Three of these hold a cable tray to the rear of a moving ram. The ram is a steel tube, 190.5 mm wide, with a 5 mm wall and 10 mm outer corners, and its rear face may be drilled. The tray's flat side wall is 93 mm from the ram's centre line and parallel to it, and spans from 40 to 88 mm behind the rear face. Tray, chain and lines weigh 12 kg together. Each bracket sees up to 130 N along the ram and 42 N sideways, acting about 70 mm behind the ram. The tray is joined permanently, but tray and brackets must come off the ram as one. Annual quantity: 75.

An angle does the job: one leg on the ram's rear face, the other along the tray's side. It is S235, 6.35 mm thick and 50 mm wide, laser cut and bent once.

The long leg reaches 78 mm back, so it overlaps the tray's wall by 38 mm for the weld. The short leg is 53 mm. Its two 5.5 mm holes lie 40 mm in from the tray's wall, on the flat of the ram and well away from its rounded corner. They take M5 screws, which get a full diameter of thread in the 5 mm wall.

The sideways load bends the angle with 42 N × 70 mm = 2.9 N m, or 9 MPa. Along the ram, 130 N × 70 mm over holes 26 mm apart pulls a screw with about 350 N.

The part in build123d (millimetres):

```python
"""Z tray bracket. x runs along the ram, y = 0 is the ram's centre line, and z = 0 lies 190.1 in front of its rear face; the tray is toward -z."""

import math
from dataclasses import dataclass, replace
from build123d import *

QUARTER = 6.35
EDGE_BREAK = 0.3  # on cut edges within reach, where the piece is too large or too limp for the tumbler
RACK_LAND = 15
MODULE = 3
RACK_SIZE = 29
RACK_BACK = RACK_SIZE - MODULE


@dataclass(frozen=True)
class Guide:
    """A profile rail with its blocks (ISO 12090-1)."""
    width: float
    height: float
    screw: int
    pitch: float
    sink: float
    block_l: float
    block_w: float
    block_h: float
    holes_u: float
    holes_v: float
    thread_l: float


@dataclass(frozen=True)
class Motor:
    """A servo motor with a square flange (IEC 60072)."""
    flange: float
    circle: float
    pilot: float
    shaft_d: float
    shaft_l: float
    length: float
    screw: int


@dataclass(frozen=True)
class Slide:
    """One linear axis: u runs along it from the tube's end, v across, and w rises from the rail seats."""
    name: str
    length: float
    width: float
    depth: float
    wall: float
    corner: float
    pad_w: float
    pad_t: float
    guide: Guide
    rail_inset: float
    rail_from: float
    rail_l: float
    pad_l: float
    rack_from: float
    rack_l: int
    pitch_v: float
    carriage: float  # u of the carriage's middle as drawn; the sizes below are measured from there
    travel: tuple
    block_u: float
    block_rows: int
    drive_u: float
    felt_u: float
    switch_u: float
    switch_v: float
    motor: Motor
    ratio: int  # of the gearbox

    @property
    def rail_v(self):
        return self.width / 2 - self.rail_inset

    @property
    def back(self):
        return -self.pad_t - self.depth


RAM_W, BRAKED_3KW = 190.5, Motor(130, 145, 110, 24, 50, 232, 8)
RAM = Slide("Z", length=1770, width=RAM_W, depth=177.8, wall=5, corner=10, pad_w=28.575, pad_t=12.3,
            guide=Guide(23, 22, 6, 60, 9, 84, 48, 40, 35, 35, 8), rail_inset=12, rail_from=-9, rail_l=1800, pad_l=1800,
            rack_from=-9, rack_l=1730, pitch_v=-RAM_W / 2 - RACK_LAND - RACK_BACK,
            carriage=1495, travel=(-1100, 40), block_u=188, block_rows=2, drive_u=-362, felt_u=-130, switch_u=165, switch_v=20,
            motor=BRAKED_3KW, ratio=10)
BRACKET_W = 50
BRACKET_R = 6.5
Z_TRAY_V = (93, 207)
Z_TRAY_W = (-278, -230)
SIDES = (-1, 1)


def point(frame, *xyz):
    return (frame * Pos(*xyz)).position


def heading(frame, way):
    return point(frame, *way) - frame.position


CLEARANCE = {3: 3.4, 4: 4.5, 5: 5.5, 6: 6.6, 8: 9, 10: 11, 12: 13.5, 16: 17.5}  # ISO 273
COUNTERBORE = {3: 6, 6: 11, 8: 15, 10: 18, 12: 20, 16: 26}  # DIN 974-1
POINT_SLOPE = 0.3  # height of a 118 degree drill point, in diameters


@dataclass(frozen=True)
class Holes:
    """Like holes: their mouths, the way in, and what is cut there."""
    points: list
    d: float
    depth: float
    along: tuple = (0, 0, -1)
    screw: int = 0
    pitch: float = 0
    blind: bool = False
    reamed: bool = False
    sink: float = 0
    countersunk: bool = False
    lead_in: float = 0

    def moved(self, frame):
        return replace(self, points=[point(frame, *p) for p in self.points], along=tuple(heading(frame, self.along)))


def clear(screw, points, depth, **more):
    return Holes(points, CLEARANCE[screw], depth, screw=screw, **more)


def turned(outline):
    """Half a section, in (radius, height), to revolve about Z."""
    with BuildSketch(Plane.XZ) as half:
        Polygon(*outline, align=None)
    return half.sketch


def hole_shape(holes):
    r = holes.d / 2
    outline = [(0, 0), (r, 0)]
    if holes.sink:
        wide = COUNTERBORE[holes.screw] / 2
        mouth = [(wide + holes.lead_in, 0), (wide, holes.lead_in)] if holes.lead_in else [(wide, 0)]
        outline = [(0, 0), *mouth, (wide, holes.sink), (r, holes.sink)]
    elif holes.countersunk or holes.lead_in:
        wide = 1.12 * holes.screw if holes.countersunk else r + holes.lead_in  # ISO 10642
        outline = [(0, 0), (wide, 0), (r, wide - r)]
    outline.append((r, holes.depth))
    floor = holes.depth
    if holes.blind and holes.pitch:
        r, floor = r - holes.pitch / 2, floor + 3 * holes.pitch
        outline += [(r, holes.depth), (r, floor)]
    outline.append((0, floor + holes.blind * 2 * r * POINT_SLOPE))
    return Solid.revolve(turned(outline).face(), 360, Axis.Z)


def drill(*tables):
    """Cuts the holes into the part that is being built."""
    for holes in tables:
        shape = hole_shape(holes)
        with Locations(*[Plane(p, z_dir=holes.along) for p in holes.points]):
            add(shape, mode=Mode.SUBTRACT)


def outline_of(corners):
    """A face from corners (x, y) or (x, y, radius)."""
    if sum(a[0] * b[1] - a[1] * b[0] for a, b in zip(corners, corners[1:] + corners[:1])) < 0:
        corners = corners[::-1]
    with BuildSketch() as face:
        Polygon(*[c[:2] for c in corners], align=None)
        for c in corners:
            if len(c) == 3:
                fillet(face.vertices().sort_by_distance((c[0], c[1], 0))[0], c[2])
    return face.sketch


def mirrored(half):
    return half + [(-c[0], *c[1:]) for c in half[::-1]]


def oblong(width, height, *radius):
    return mirrored([(width / 2, -height / 2, *radius), (width / 2, height / 2, *radius)])


def beside(line, distance):
    """The open polygon that runs at this distance to the left of line."""
    lefts = [(Vector(b) - Vector(a)).normalized().rotate(Axis.Z, 90) for a, b in zip(line, line[1:])]
    return [tuple(Vector(p) + (a + b) * (distance / (1 + a.dot(b))))[:2] for p, a, b in zip(line, lefts[:1] + lefts, lefts + lefts[-1:])]


@dataclass(frozen=True)
class Fold:
    """Bent sheet of one section: line is one face in (y, z), the metal lies to its left, and it is centred along x."""
    line: list
    thickness: float
    radius: float
    length: float


Z_BRACKET = Fold([(Z_TRAY_V[0], Z_TRAY_W[0] + 10), (Z_TRAY_V[0], RAM.back), (40, RAM.back)], QUARTER, BRACKET_R, BRACKET_W)
Z_BRACKET_SCREWS = clear(5, [(s * 13, 53, RAM.back - QUARTER) for s in SIDES], QUARTER, along=(0, 0, 1))
fold = Z_BRACKET
holes = [Z_BRACKET_SCREWS]
window = None
broken = False

line, near, far = fold.line, list(fold.line), beside(fold.line, fold.thickness)
for k in range(1, len(line) - 1):
    left = (Vector(line[k]) - Vector(line[k - 1])).cross(Vector(line[k + 1]) - Vector(line[k])).Z > 0
    near[k] += (fold.radius + fold.thickness * left,)
    far[k] += (fold.radius + fold.thickness * (not left),)
with BuildPart() as piece:
    extrude(Plane.YZ * outline_of(near + far[::-1]), fold.length / 2, both=True)
    if broken:
        rims = [piece.faces().sort_by_distance((Vector(0, *near[k]) + Vector(0, *far[k])) / 2)[0] for k in (0, -1)]
        cut = [edge for face in [*rims, *piece.faces().filter_by(Axis.X)] for edge in face.edges()]
        chamfer([edge for edge in cut if not math.isclose(edge.length, fold.thickness, abs_tol=0.01)], EDGE_BREAK)
    if window:
        at, *sizes = window
        extrude(at * outline_of(oblong(*sizes)), fold.thickness, mode=Mode.SUBTRACT)
    drill(*holes)

result = piece.part
```
